A crane's hoist rope passes over two equal rope wheels, one in the boom's head and one in the hook block. Together that makes 60 a year.

- Rope: 6 mm steel, up to 0.2 m/s, with its centre 48 mm from the wheel's axis. It comes in up to 0.6 degrees off line.
- Each wheel runs on two sealed 6005 bearings (25 × 47 × 12 mm) on a fixed 25 mm pin.
- The narrower housing has 52 mm between its cheeks; loose spacers fill what the wheel leaves.
- In the head, fixed bars guard the rim. Their inner side is 56 mm from the axis, and the rope must not get out past them.
- Largest load: 25 kN, in the hook block, if the boom is run out with the block already on its stop. The cylinder then stalls at a rope pull of 12.4 kN, and the block hangs on two falls. The overload test brings 9.9 kN.

Everything that matters is round, so the wheel is turned from a slug of C45, which stands up to the rope better than mild steel.

The groove has a radius of 3.2 mm, a little over the rope's own 3 mm, so that it supports the rope without pinching it. Its flanks open at 22.5 degrees each, far more than the rope's 0.6 degrees off line. With a rim of 108 mm the groove is 9 mm deep, one and a half rope diameters, and the rim comes within 2 mm of the guard bars. A 6 mm rope can't pass that gap.

The width of 26 mm is two bearings plus a 2 mm web between them. The web is a shoulder that both outer rings are pressed against. The seats are 0.015 mm under 47 mm, as the load turns round the outer ring and would make a loose one creep. Each bearing takes 4.9 kN in the overload test, under the 6005's static rating of about 6.5 kN. If the cylinder stalls with the block on its stop, a bearing in the block takes up to 12.4 kN, nearly twice that rating. The wheel stands still then, but the balls can dent their races. After such a stall, both wheels must be turned by hand with the rope slack, and bearings that run rough changed.

CAD program (CadQuery, mm):

```python
"""Sheave. From its middle; a 6005 bearing is pressed into each side."""

import math
import cadquery as cq

BEARING_FIT = 0.015  # the interference of a bearing's seat: k5 on a shaft, N7 in a bore
ROPE_D, SHEAVE_PITCH = 6, 96
SHEAVE_D, SHEAVE_W, GROOVE_R, GROOVE_FLARE = 108, 26, 3.2, 22.5
SHEAVE_BEARING = (25, 47, 12)  # 6005


def polar(radius, angle):
    return radius * math.cos(math.radians(angle)), radius * math.sin(math.radians(angle))


seat, wide = SHEAVE_BEARING[1] - BEARING_FIT, SHEAVE_BEARING[2]
half, centre = SHEAVE_W / 2, (SHEAVE_PITCH - ROPE_D) / 2 + GROOVE_R
across, down = polar(GROOVE_R, GROOVE_FLARE)
mouth = across + (SHEAVE_D / 2 + 1 - centre + down) * math.tan(math.radians(GROOVE_FLARE))

sheave = (
    cq.Workplane("XZ")
    .polyline([(seat / 2, -half), (SHEAVE_D / 2, -half), (SHEAVE_D / 2, half), (seat / 2, half),
               (seat / 2, half - wide), (seat / 2 - 2.5, half - wide), (seat / 2 - 2.5, wide - half), (seat / 2, wide - half)])
    .close()
    .revolve(360, (0, 0), (0, 1))
)
sheave = sheave.faces("<Z or >Z").edges(cq.selectors.RadiusNthSelector(0)).chamfer(0.5)
sheave = sheave.faces("<Z or >Z").edges(cq.selectors.RadiusNthSelector(-1)).chamfer(1)

groove = (
    cq.Workplane("XZ")
    .moveTo(centre - down, -across)
    .threePointArc((centre - GROOVE_R, 0), (centre - down, across))
    .lineTo(SHEAVE_D / 2 + 1, mouth)
    .lineTo(SHEAVE_D / 2 + 1, -mouth)
    .close()
    .revolve(360, (0, 0), (0, 1))
)

result = sheave.cut(groove)
```
